Where a robot's elbow turns against its upper arm, a 1 mm gap runs all round the joint. Cables in grease lie inside it; grinding dust and splashes come from outside. This part closes the gap.

Take the arm's flat rim as datum and the joint's axis as centre. A step in the rim runs from radius 78.5 to 81.5 mm and is 5 mm deep, open toward the cables. The elbow's machined face lies 1 mm beyond the rim and is unbroken only from radius 79.5 to 83 mm. The joint swings ±80° at up to 185°/s, so the rubbing speed is 0.26 m/s. 300 a year are required.

The gap is axial and the sliding slow, so a face lip of NBR does the job and stands the grease. A heel 2.2 mm high fills the step's width with 0.04 mm to spare. It is bonded in, because the step has no inner wall to hold it.

From the heel a lip, 1.3 mm thick at the root, leans outward. Splashes from outside then press it onto the elbow. Its free tip stands 6.7 mm above the step's floor, while the elbow's face is at 6 mm, so it is bent by 0.7 mm and follows small errors in the gap. The tip touches at radius 80.4 mm or more, clear of the cable room's edge at 79.5.

The ring is pressed in a two-plate mould. The leaning lip is an undercut, but it is thin enough to spring out.

The model, in CadQuery:

```python
"""J3 rim seal. z = 0 is the floor of the step, 5 mm below the arm's rim, and z points to the elbow."""

import cadquery as cq

SLIP = 0.04  # off the heel's width, so that it goes into the step

SEAM = 1
RIM_SEAL_R, RIM_SEAL_W, RIM_SEAL_DEEP, RIM_SEAL_HEEL, RIM_SEAL_PRESS = (99.5, 78.5), 3, 5, 2.2, 0.7

end = 1

r, wide, tip = RIM_SEAL_R[end], RIM_SEAL_W - SLIP, RIM_SEAL_DEEP + SEAM + RIM_SEAL_PRESS

result = (
    cq.Workplane("XZ")
    .polyline([
        (r, 0),
        (r + wide, 0),
        (r + wide, RIM_SEAL_HEEL),
        (r + 1.3, RIM_SEAL_HEEL),
        (r + 2.7, tip - 0.3),
        (r + 1.9, tip),
        (r, RIM_SEAL_HEEL),
    ])
    .close()
    .revolve(360, (0, 0, 0), (0, 1, 0))
)
```
